Two identical plates close the top of a press's column, one in front and one behind, and carry two belt idlers between them. The column is 20 mm square with a 6 mm slot for M5 slot nuts down the middle of each face, so the plates stand 20 mm apart. From the column's axis and upper end, the idlers' axles lie 18 mm to either side and 8 mm up. Each idler is an 18.5 mm stack of bearings and washers on an M3 x 25 cap screw with a full nut, and may be clamped only on its end washers, 7 mm across. If someone leans on the press at the end of its travel, each axle end takes 15 N downwards and 15 N towards the column's axis. Ball rails run up the column's two sides. Their blocks, 27 mm wide from front to rear, rise with their screw heads to 17 mm below the column's end and pass 13 mm from its axis; higher up, all moving parts but the belt and its idlers stay 28.5 mm from it. Yearly need: 50.

One shape has to serve front and rear, so each ear has a hexagonal pocket 5.8 mm across flats. In front it takes the screw's round head, at the rear it keeps the nut from turning.

The stack is 1.5 mm shorter than the gap. A 6 mm boss, 0.75 mm high, on the inside of each ear closes it and bears only on the end washer.

The plate is 3 mm of ABS, printed with its outer face on the bed, so the belt's pull runs along the layers. Where an ear leaves the 16 mm stem it is at least 11.9 mm high: 15 N × 10 mm / (3 × 11.9² / 6) gives about 2 MPa, and the inward pull brings it to about 3. The inner corner has a 5 mm radius.

The pocket's floor would have to print over air around a round hole. Two steps of one 0.15 mm layer turn it into straight bridges. Two M5 holes, 10 and 26 mm below the column's end, keep the plate from turning.

CAD program (FreeCAD, mm):

```python
"""Top plate. Its inner face on z = 0, the column's end at y = 0."""

import math
import FreeCAD as App
import Part
from FreeCAD import Vector

PROFILE = 20
HALF = PROFILE / 2
M3_HOLE = 3.4
M5_HOLE = 5.5
BLOCK_H = 13
BEARING_D = 10
BEARING_W = 4
M3_WASHER = (3.2, 7, 0.5)
STACK = 4 * BEARING_W + 5 * M3_WASHER[2]
IDLER_X = HALF + BLOCK_H - BEARING_D / 2  # both runs of the belt hang parallel to the rails
IDLER_UP = 8  # above the column's end
TOP_T = 3
STEM_W = 16
STEM_L = 33
STEM_R = 6
CROWN = 16.5
EAR_R = 4.3
NECK_R = 5
EAR_UNDER = 4.6
TOP_SCREWS = (-10, -26)
NUT_POCKET = (5.8, 1.8)  # across flats, depth
BRIDGE_STEP = 0.15
EAR_BOSS = (6, (PROFILE - STACK) / 2)


def box_under(x, y, z, length, width, height):
    """A box centred on x and y, with its top at z."""
    return Part.makeBox(length, width, height, Vector(x - length / 2, y - width / 2, z - height))


def hexagon(x, y, z, flats):
    """A hexagonal face with two of its flats square to x."""
    r = flats / 2 / math.cos(math.radians(30))
    angles = [math.radians(30 + 60 * i) for i in range(6)]
    points = [Vector(x + r * math.cos(a), y + r * math.sin(a), z) for a in angles]
    return Part.Face(Part.makePolygon(points + points[:1]))


run, fall = IDLER_X - STEM_W / 2, CROWN - IDLER_UP
slope = math.atan2(fall, run) - math.asin(EAR_R / math.hypot(run, fall))
shoulder = (IDLER_X + EAR_R * math.sin(slope), IDLER_UP + EAR_R * math.cos(slope))
ears = [(side * IDLER_X, IDLER_UP) for side in (1, -1)]

# the outline, one side at a time
diag = math.sqrt(0.5)
stem_x = STEM_W / 2
ear_start = IDLER_X - math.sqrt(EAR_R**2 - (IDLER_UP - EAR_UNDER) ** 2)
edges = [
    Part.LineSegment(Vector(-stem_x + STEM_R, -STEM_L, 0), Vector(stem_x - STEM_R, -STEM_L, 0)).toShape(),
    Part.LineSegment(Vector(stem_x, CROWN, 0), Vector(-stem_x, CROWN, 0)).toShape(),
]
for side in (1, -1):
    foot = Vector(side * (stem_x - STEM_R), -STEM_L, 0)
    foot_mid = Vector(side * (stem_x - STEM_R + STEM_R * diag), -STEM_L + STEM_R - STEM_R * diag, 0)
    stem_low = Vector(side * stem_x, -STEM_L + STEM_R, 0)
    stem_high = Vector(side * stem_x, EAR_UNDER - NECK_R, 0)
    neck_mid = Vector(side * (stem_x + NECK_R - NECK_R * diag), EAR_UNDER - NECK_R + NECK_R * diag, 0)
    neck_end = Vector(side * (stem_x + NECK_R), EAR_UNDER, 0)
    ear_low = Vector(side * ear_start, EAR_UNDER, 0)
    ear_mid = Vector(side * (IDLER_X + EAR_R), IDLER_UP, 0)
    ear_high = Vector(side * shoulder[0], shoulder[1], 0)
    edges += [
        Part.Arc(foot, foot_mid, stem_low).toShape(),
        Part.LineSegment(stem_low, stem_high).toShape(),
        Part.Arc(stem_high, neck_mid, neck_end).toShape(),
        Part.LineSegment(neck_end, ear_low).toShape(),
        Part.Arc(ear_low, ear_mid, ear_high).toShape(),
        Part.LineSegment(ear_high, Vector(side * stem_x, CROWN, 0)).toShape(),
    ]
outline = Part.Wire(Part.sortEdges(edges)[0])
plate = Part.Face(outline).extrude(Vector(0, 0, TOP_T))

# bosses close the idler stack up to the column's width
plate = plate.multiFuse(
    [Part.makeCylinder(EAR_BOSS[0] / 2, EAR_BOSS[1], Vector(x, y, -EAR_BOSS[1])) for x, y in ears]
).removeSplitter()
plate = plate.cut(
    [Part.makeCylinder(M3_HOLE / 2, TOP_T + EAR_BOSS[1] + 2, Vector(x, y, -EAR_BOSS[1] - 1)) for x, y in ears]
)

# takes the axle's head in the front plate, and holds its nut in the rear one
plate = plate.cut(
    [hexagon(x, y, TOP_T, NUT_POCKET[0]).extrude(Vector(0, 0, -NUT_POCKET[1])) for x, y in ears]
)

# two steps of one layer, so that the pocket's floor prints as straight bridges
floor = TOP_T - NUT_POCKET[1]
plate = plate.cut(
    [box_under(x, y, floor, NUT_POCKET[0], M3_HOLE - 0.2, BRIDGE_STEP) for x, y in ears]
).removeSplitter()
plate = plate.cut([box_under(x, y, floor, M3_HOLE, M3_HOLE, 2 * BRIDGE_STEP) for x, y in ears])

plate = plate.cut([Part.makeCylinder(M5_HOLE / 2, TOP_T + 2, Vector(0, y, -1)) for y in TOP_SCREWS])

result = plate.removeSplitter()
Part.show(result)
```
